Seven positive plates of a 490 Ah lead-acid cell must be joined to one terminal post. This part is the joint. Sizes are from the middle of its underside, x along the row of plates and z up.

- Plate lugs of lead alloy, 26 mm wide in y and 5.5 mm thick, stand at 20.3 mm pitch and end at z = 6.
- The lead post stands in the middle. Its foot narrows from 34.5 mm across at z = 17 to 33.9 mm at its end, z = 11, and this length is to be embedded.
- When new, the part lies below the lower acid line at z = 20.
- It holds down a plastic cover whose flange lies 13.5 to 15 mm from the centre line, just below z = 0.
- The jar's end walls are at x = ±78.
- A short sends 4.5 kA through the post for one second.
- As the plates grow, seals hold the post back with about 140 N.
- Life is 15 years in sulphuric acid; 20,000 a year.

Seven lugs and a post have to become one piece of metal, without joints that acid can enter. The strap is therefore cast in place onto all eight, in lead with 3% antimony, which fuses with them and is harder than pure lead.

It is a bar of 144 x 42 x 17 mm. That leaves about 8 mm of metal round the outer lugs, and 5 mm between the lugs' ends and the post's foot. The width also covers the cover's flange with 6 mm to spare. The top lies 3 mm below the lower acid line.

Three lugs feed the post from each side. In a short, 3/7 x 4,500 A through about 700 mm² gives 2.8 A/mm², which warms lead by roughly 1 K in a second.

The post's drag puts 20 N on each lug. At the lug next to the post the bending stress is 20 x (20.3 + 40.6) / (41 x 11² / 6) = 1.5 MPa, even with the lug's 6 mm of depth left out.

The sides have 3° of draft to leave the mould, and the top edge is rounded to 2 mm.

The model, in build123d:

```python
"""Positive strap."""

from math import radians, tan
from build123d import *

DRAFT = 1
GRID_DRAFT = 8
CAST_DRAFT = 3
EDGE = 0.5
LEAD_IN = 1.5
REST_Z = 31
POSITIVES = 7
NEGATIVES = POSITIVES + 1
FOOT_H = 5
PLATE_H = 302
PLATE_Z = REST_Z + FOOT_H
TUBE_D, NEG_T, SEP_T = 9, 4.5, 3.4
PLATE_PITCH = TUBE_D + NEG_T + 2 * SEP_T
LUG_W = 26
TOP_BAR_T = 5.5
FRAME = 5
STRAP_Z, STRAP_H, STRAP_EDGE_R = 365, 17, 2
STRAP_L = {POSITIVES: 144, NEGATIVES: 154}
STRAP_W = 42
STRAP_R = 6
LUG_DIP = 6
POST_DIP = 6
LUG_TOP = STRAP_Z + LUG_DIP - PLATE_Z
POST_TOP = 486
POST_FOOT_D = 34.5
POST_DRAFT = 0.6
POST_NOSE = 2
POST_H = POST_TOP - STRAP_Z - STRAP_H
SLEEVE_L, CORE_D, MAZE_Z, MAZE_W, MAZE_DEPTH = 50, 26, (-45, -37, -29, -21, -13), 4, 1  # the post can rise by 13
INSERT_D, INSERT_L, GROOVES, GROOVE_W, GROOVE_D = 18, 42, (22, 30), 3.15, 15
ON_EDGE = (Align.CENTER, Align.MIN)


def lean(height, angle=DRAFT):
    return height * tan(radians(angle))


def row(count, pitch):
    return [(i - (count - 1) / 2) * pitch for i in range(count)]


def turned(*points):
    """The solid that an outline of (radius, z) sweeps about z; a third number rounds that corner."""
    with BuildPart() as part:
        with BuildSketch(Plane.XZ) as section:
            with BuildLine():
                Polyline(*[p[:2] for p in points], close=True)
            make_face()
            for r, z, radius in (p for p in points if len(p) == 3):
                fillet(section.vertices().sort_by_distance((r, z, 0))[0], radius)
        revolve(axis=Axis.Z)
    return part.part


def cast_bar(y, z0, z1, width, thickness):
    """A bar of a grid, drafted both ways from the plate's middle plane."""
    with BuildPart() as bar:
        with BuildSketch(Plane.YZ):
            with Locations((y, z0)):
                Rectangle(width, z1 - z0, align=ON_EDGE)
        extrude(amount=thickness / 2, both=True, taper=GRID_DRAFT)
    return bar.part


def lug(y, thickness):
    return cast_bar(y, PLATE_H - FRAME / 2, LUG_TOP, LUG_W, thickness)


def insert_shank():
    """(radius, z) up the part of the insert that the post is cast round."""
    r, g = INSERT_D / 2, GROOVE_D / 2
    grooves = [p for z in GROOVES[::-1] for p in ((r, -z - GROOVE_W), (g, -z - GROOVE_W), (g, -z), (r, -z))]
    return [(0, -INSERT_L), (r, -INSERT_L), *grooves, (r, 0)]


def make_post():
    """Under the sleeve, a maze of grooves anchors the plastic and lengthens the way that acid must creep."""
    foot, core, root, flank = POST_FOOT_D / 2, CORE_D / 2, CORE_D / 2 - MAZE_DEPTH, MAZE_DEPTH / 2
    maze = [p for z in MAZE_Z[::-1] for p in ((core, z + MAZE_W), (root, z + MAZE_W - flank), (root, z + flank), (core, z))]
    return turned(*insert_shank(), (core - LEAD_IN, 0), (core, -2 * POST_NOSE), *maze, (core, EDGE - SLEEVE_L),
                  (foot - lean(POST_H - SLEEVE_L, POST_DRAFT), -SLEEVE_L), (foot, -POST_H),
                  (foot - lean(POST_DIP, CAST_DRAFT), -POST_H - POST_DIP), (0, -POST_H - POST_DIP))


def cast_in(plates):
    """The lugs of one group and its post, where they stand in their strap."""
    one_lug = lug(0, TOP_BAR_T if plates == POSITIVES else NEG_T)
    return [Pos(0, 0, POST_TOP - STRAP_Z) * make_post(), *[Pos(x, 0, PLATE_Z - STRAP_Z) * one_lug for x in row(plates, PLATE_PITCH)]]


plates = POSITIVES

with BuildPart() as part:
    with BuildSketch():
        RectangleRounded(STRAP_L[plates], STRAP_W, STRAP_R)
    extrude(amount=STRAP_H, taper=CAST_DRAFT)
    fillet(part.edges().group_by(Axis.Z)[-1], STRAP_EDGE_R)
    add(cast_in(plates), mode=Mode.SUBTRACT)

result = part.part
```
